The walls of a robot's control box are sealed at top and bottom by the same gasket. It lies in a groove 4 mm wide and 2 mm deep in the printed nylon wall's edge, and a flat aluminium plate closes on it until the edges touch.

The box is 128 x 366 mm outside. The groove runs 1.5 to 5.5 mm inside that outline. It passes inside eight M4 screws, at ±58.5 mm across and -177, -79, 35 and 140 mm along from the box's middle, keeping 4.5 to 8.5 mm from each screw's centre.

Screws are up to 117 mm apart, and the plate at the top is only 1.9 mm thick, so the seal must not push hard. Rain, dust, -10 to 45 °C; the lid is opened for service. We need 60 a year.

A thin lid with screws 117 mm apart would bow between them over a solid rubber cord. Closed-cell foam needs far less force, and water can't soak through it.

The gasket is 3 mm thick in a 2 mm groove, so it is squeezed by a third when the edges meet. The groove's depth sets that squeeze, however hard the screws are tightened.

It is 3.6 mm wide, 0.2 mm less than the groove on each side, so it drops in without stretching. It follows the groove round the inside of all eight screws. Their holes therefore lie outside the seal and need none of their own.

I cut it as one closed ring from sheet. Strip would be cheaper in material, but it has to be joined and bent round eight screws, and each bend is a likely leak. The outline is laser-cut, since 60 a year don't call for a punch.

The part in build123d (millimetres):

```python
"""Hood gasket."""

from math import copysign, radians, tan
from build123d import *

BOX = (128, 366, 94)
BOX_LIP = 7
BOX_BOSS = (10, 13)
BOX_SEAL = (4, 3, 2)
BOX_SCREWS = [(x, y) for x in (-58.5, 58.5) for y in (-177, -79, 35, 140)]


def outline(*corners):
    """A polygon; a corner with a third number is rounded to that radius."""
    points, ends = [Vector(corner[:2]) for corner in corners], []
    with BuildSketch() as sketch:
        with BuildLine():
            for k, (point, corner) in enumerate(zip(points, corners)):
                back, on = (points[k - 1] - point).normalized(), (points[(k + 1) % len(points)] - point).normalized()
                setback = sum(corner[2:]) / tan(radians(back.get_angle(on)) / 2)
                ends.append((point + back * setback, point + on * setback))
                if setback:
                    TangentArc(*ends[-1], tangent=-back)
            for (_, start), (end, _) in zip(ends, ends[1:] + ends[:1]):
                if (end - start).length > 1e-6:
                    Line(start, end)
        make_face()
    return sketch.sketch


def panel(x, y, radius=0):
    """A rectangle between two pairs of limits."""
    return outline((x[0], y[0], radius), (x[1], y[0], radius), (x[1], y[1], radius), (x[0], y[1], radius))


def both(size):
    return -size / 2, size / 2


def raised(sketch, start, end, plane=Plane.XY, mode=Mode.ADD):
    """Extrudes a sketch between two levels of a plane."""
    extrude(plane.offset(start) * sketch, amount=end - start, dir=plane.z_dir, mode=mode)


def box_mouth(outset=0.0):
    """The opening in each rim; it passes inside the screws, and so does the gasket round it."""
    with BuildSketch() as mouth:
        add(panel(both(BOX[0] - 2 * (BOX_LIP - outset)), both(BOX[1] - 2 * (BOX_LIP - outset)), 1 + outset))
        for x, y in BOX_SCREWS:
            radius, corner = BOX_BOSS[0] - outset, abs(y) > BOX[1] / 2 - BOX_BOSS[0]
            add(panel(sorted((x - copysign(radius, x), 2 * x)), (2 * y if corner else y - radius - 0.1, y + radius + 0.1), radius), mode=Mode.SUBTRACT)
    return mouth.sketch


BOX_LAND = (BOX_LIP - BOX_SEAL[0]) / 2

groove, thickness, _ = BOX_SEAL
with BuildPart() as gasket:
    raised(box_mouth(BOX_LAND + groove - 0.2) - box_mouth(BOX_LAND + 0.2), 0, thickness)

result = gasket.part
```
